A servo motor's encoder needs a closed cover at the rear, within the motor's 60 mm square outline, against dust and oil mist. Taking the cover's open rim as datum, a round bracket of 54.48 mm enters it by 3.5 mm, a 52 mm circuit board ends 20.1 mm behind the rim, and its wires loop back to 32 mm. Four M3 x 45 screws on a 65 mm circle at the corners, each with a 6.4 mm sealing washer 1.2 mm thick, reach threads that begin 4.5 mm beyond the rim. A plastic band fills that gap, and its rubber gasket presses on the rim from 1.05 to 2.35 mm inside the outline. A cable outlet stands on one flat side, centred 25.5 mm behind the rim, with a 10 x 15 mm wire passage and two M3 screws 16.6 mm apart that reach 4.7 mm in. Yearly need: 1,500.

A cup 38.5 mm deep with walls near 3 mm would be mostly chips if milled from solid. I die-cast it in A380, with 0.8° of draft outside and 1.5° inside. The floor is 2.5 mm thick.

The room is 54.9 mm across at the rim, so the bracket centres the cover with 0.1 to 0.2 mm to spare on each side. Bosses in the corners carry the screws, whose heads and washers sit in 5 mm deep sinks.

The outlet's gasket needs a smooth face parallel to the motor's axis, and a drafted wall leans by 0.8°. That side is cast 0.8 mm proud and milled flat. The wall alone is too thin for the outlet's threads, so two pads behind it thicken it to 6 mm. They end 21.5 mm behind the rim, 1.4 mm clear of the board.

CAD program (CadQuery, mm):

```python
"""Encoder cover. z = 0 is its closed rear face; the open rim is at z = COVER_L."""

import math
import cadquery as cq

FRAME = 60
BODY_CHAMFER = 6.5  # long corners of cover, band and motor
EDGE = 0.4  # radius round the rear face
COVER_L = 38.5
X_ENCODER_OUTLET = 13
OUTLET_SCREW_PITCH = 16.6
WIRE_HOLE, WIRE_HOLE_L = 10, 15  # passes a finished lead's inner plug, end first
THREADS = {2.5: (0.45, 2.9, 4.5, 2), 3: (0.5, 3.4, 5.5, 2.5), 4: (0.7, 4.5, 7, 3), 5: (0.8, 5.5, 8.5, 4)}
BRACKET_D = 54.5
COVER_FLOOR, COVER_ROOM, COVER_ROOM_CHAMFER = 2.5, BRACKET_D + 0.4, 5
COVER_DRAFT, CORE_DRAFT, PIN_DRAFT = 0.8, 1.5, 3  # degrees, for the die
COVER_STOCK = 0.8  # on the outlet's side, which is milled flat
COVER_PCD = 65
COVER_BOSS_D, COVER_BOSS_H, COVER_SINK_D, COVER_SINK_H = 10, 7.5, 6.6, 5
COVER_PAD_W, COVER_PAD_IN, COVER_PAD_L = 5.6, 24, 17  # thread for the outlet's screws


def polar(radius, angle):
    return radius * math.cos(math.radians(angle)), radius * math.sin(math.radians(angle))


def circle_of(pcd, count, start=0):
    return [polar(pcd / 2, start + k * 360 / count) for k in range(count)]


COVER_HOLES = circle_of(COVER_PCD, 4, 45)
OUTLET_HOLES = [(side * OUTLET_SCREW_PITCH / 2, 0) for side in (-1, 1)]


def octagon(width, corner, more=0):
    """A square with chamfered corners; its -y side may stand out by more."""
    h, e = width / 2, width / 2 - corner
    return [(h, -e), (h, e), (e, h), (-e, h), (-h, e), (-h, -e), (more - e, -h - more), (e - more, -h - more)]


def outlet_face(z):
    """The side of a housing that an outlet stands on."""
    return cq.Workplane("XZ", origin=(0, -FRAME / 2, z))


def cover_outside():
    """The die-cast cover as its cavity forms it."""
    outside = (
        cq.Workplane("XY", origin=(0, 0, COVER_L))
        .polyline(octagon(FRAME, BODY_CHAMFER, COVER_STOCK))
        .close()
        .extrude(-COVER_L, taper=COVER_DRAFT)
        .faces("<Z")
        .edges()
        .fillet(EDGE)
    )
    sinks = (
        cq.Workplane("XY")
        .pushPoints(COVER_HOLES)
        .circle(COVER_SINK_D / 2 + COVER_SINK_H * math.tan(math.radians(PIN_DRAFT)))
        .extrude(COVER_SINK_H, taper=PIN_DRAFT)
    )
    holes = (
        cq.Workplane("XY", origin=(0, 0, COVER_SINK_H))
        .pushPoints(COVER_HOLES)
        .circle(THREADS[3][1] / 2 + 0.15)
        .extrude(COVER_BOSS_H - COVER_SINK_H, taper=PIN_DRAFT)
    )
    return outside.cut(sinks).cut(holes)


def meets_room(edge):
    """Whether an edge lies where an outlet pad meets the room's wall or floor."""
    c = edge.Center()
    at_pad = abs(abs(c.x) - OUTLET_SCREW_PITCH / 2) < COVER_PAD_W / 2 + 1 and c.y < 1 - COVER_PAD_IN
    return at_pad and (c.z < COVER_FLOOR + 1 or c.y < 1 - COVER_ROOM / 2)


def cover_room():
    """The room inside the cover, round the screw bosses and the outlet's two pads."""
    room = (
        cq.Workplane("XY", origin=(0, 0, COVER_L))
        .polyline(octagon(COVER_ROOM, COVER_ROOM_CHAMFER))
        .close()
        .extrude(COVER_FLOOR - COVER_L, taper=CORE_DRAFT)
        .edges("not >Z")
        .fillet(1)
    )
    boss_foot = COVER_BOSS_H * math.tan(math.radians(PIN_DRAFT))
    bosses = (
        cq.Workplane("XY")
        .polarArray(COVER_PCD / 2 + COVER_BOSS_D / 2, 45, 360, 4)
        .slot2D(2 * COVER_BOSS_D + 2 * boss_foot, COVER_BOSS_D + 2 * boss_foot)
        .extrude(COVER_BOSS_H, taper=PIN_DRAFT)
    )
    pad_foot = COVER_PAD_L * math.tan(math.radians(CORE_DRAFT))
    pad = (
        cq.Sketch()
        .rect(COVER_PAD_W + 2 * pad_foot, 2 * COVER_PAD_W + 2 * pad_foot)
        .vertices()
        .fillet(1 + pad_foot)
    )
    pads = (
        cq.Workplane("XY")
        .pushPoints([(x, -COVER_PAD_IN - COVER_PAD_W) for x, _ in OUTLET_HOLES])
        .placeSketch(pad)
        .extrude(COVER_PAD_L, taper=CORE_DRAFT)
    )
    return room.cut(bosses).cut(pads).edges().filter(meets_room).fillet(0.6)


cover = cover_outside().cut(cover_room())
cover = cover.cut(outlet_face(0).rect(2 * FRAME, 2 * FRAME).extrude(FRAME / 4))
outlet = (
    outlet_face(X_ENCODER_OUTLET)
    .slot2D(WIRE_HOLE_L, WIRE_HOLE, 90)
    .pushPoints(OUTLET_HOLES)
    .circle(3 / 2)
    .extrude(-FRAME / 4)
)

result = cover.cut(outlet)
```
